Please design the foot for the landing skids of a 57 kg spraying drone. It keeps the metal off concrete and pickup beds, and softens the touch-down.

The skid is a 22 mm round aluminium tube. Each foot sits on a straight, level stretch at least 73 mm long between two bends. The tube is already bent and fixed to the aircraft when the foot goes on, so it can't be threaded over an end. Dealers will also replace worn feet in the yard.

Four feet share the weight, 141 N each at rest and 282 N in a firm landing. They slide a little on rough ground. Sun, mud, pesticide and daily washing are normal. 8,000 a year.

A closed sleeve would have to be threaded over an end, so the foot is an open one that clips on from below. The gap on top spans 110° and is 18 mm wide at the bore. It has to spread by 4 mm to pass the 22 mm tube, and then wraps 250° of it. Glue keeps it from creeping along.

I make it 50 mm long, which leaves over 20 mm of the straight stretch free, so it never rides up on a bend. The wall is 3 mm, for an outside of 28 mm. The outer edges have 1.5 mm chamfers, so that a sliding foot doesn't catch and peel.

EPDM bears sun, water and farm chemicals. Apart from the chamfers, the section is the same all along, so compression moulding needs only a simple tool.

CAD program (FreeCAD, mm):

```python
"""Foot pad. The skid's tube runs along z, with the origin on its axis at the foot's mid-length; +y is up, where the gap is."""

import FreeCAD as App
import Part
from FreeCAD import Vector

SKID_D = 22
PAD_L, PAD_T = 50, 3

foot = Part.makeCylinder(SKID_D / 2 + PAD_T, PAD_L, Vector(0, 0, -PAD_L / 2))
foot = foot.makeChamfer(1.5, [e for e in foot.Edges if isinstance(e.Curve, Part.Circle)])
foot = foot.cut(Part.makeCylinder(SKID_D / 2, 2 * PAD_L, Vector(0, 0, -PAD_L)))

# Turn the seams of the round faces into the gap, so that they are cut away
foot = foot.rotated(Vector(0, 0, 0), Vector(0, 0, 1), 90)

corners = [(0, 0), (20, 14), (0, 30), (-20, 14), (0, 0)]
outline = Part.makePolygon([Vector(x, y, -PAD_L) for x, y in corners])
foot = foot.cut(Part.Face(outline).extrude(Vector(0, 0, 2 * PAD_L)))

result = foot
Part.show(result)
```
